This part closes the battery compartment on the robot's base and carries what is inside, so that both come out in the hand together.

Measure from the compartment's centre. The opening is 50 × 110 mm. Four M4 threads stand at ±22 and ±61 mm. A foam gasket of 66 × 138 mm lies between, held to 1 mm by rings at the screws.

Two things hang inside:
- a circuit board, 42 × 58 mm, centred at −23 mm on the long axis, with M3 holes 32 × 48 mm apart, to be held at least 5 mm clear of metal;
- a battery of 85 g, centred at +32 mm, with M3 holes 38 mm apart.

No screw of theirs may come through to the outside, where spatter and dust fall. Needed: 1,500 a year.

A flat plate does the whole job, so it is laser cut from 2 mm DC01 sheet with no bends. The outline follows the gasket, 66 × 138 mm with 7 mm corners, so the foam is backed everywhere. Four 5 mm holes give the M4 screws 0.5 mm of play each way.

Board and battery hang on six M3 standoffs, 8 mm long, pressed into 4.2 mm holes from the outside. They stand 6 mm below the lid. These are self-clinching and must be of the blind kind, closed at the outer end, as open bores would let spatter and dust down to the screws. The screws enter from inside, so none comes through to the weather side. That is also why the lid is steel and 2 mm thick, as the standoffs need metal to bite into.

The board's 5 mm is met toward the lid, but missed at the opening's walls: (50 − 42) / 2 = 4 mm at each side, and 55 − (23 + 29) = 3 mm at its end. The board must be made 40 mm wide, with its holes as far apart as now, and its four standoff holes must move 2 mm toward the lid's middle, which centres it at −21 mm. Both gaps are then 5 mm. The model below still has the holes for −23 mm.

The edges are tumbled, since hands hold this lid at every battery change, and then it is painted against rust.

The model, in CadQuery:

```python
"""Battery lid."""

import cadquery as cq


def grid(firsts, seconds):
    return [(a, b) for a in firsts for b in seconds]


def either(middle, half):
    return middle - half, middle + half


BATTERY_BOX = (68, 140)
LID_T = 2
BOARD_AT = (0, -23)
BOARD_HOLES = grid(either(0, 16), either(0, 24))
STANDOFF = (4.2, 8)
BATTERY_AT, BATTERY_HOLES = (0, 32), grid(either(0, 19), [0])
STANDOFFS = [(at[0] + x, at[1] + y) for at, holes in ((BOARD_AT, BOARD_HOLES), (BATTERY_AT, BATTERY_HOLES)) for x, y in holes]

LID_SCREWS = grid(either(0, 22), either(0, 61))

lid = (
    cq.Workplane("XY")
    .box(BATTERY_BOX[0] - 2, BATTERY_BOX[1] - 2, LID_T, centered=(True, True, False))
    .edges("|Z")
    .fillet(7)
    .faces(">Z")
    .workplane(origin=(0, 0, LID_T))
    .pushPoints(LID_SCREWS)
    .hole(5)
    .faces(">Z")
    .workplane(origin=(0, 0, LID_T))
    .pushPoints(STANDOFFS)
    .hole(STANDOFF[0])
)

result = lid
```
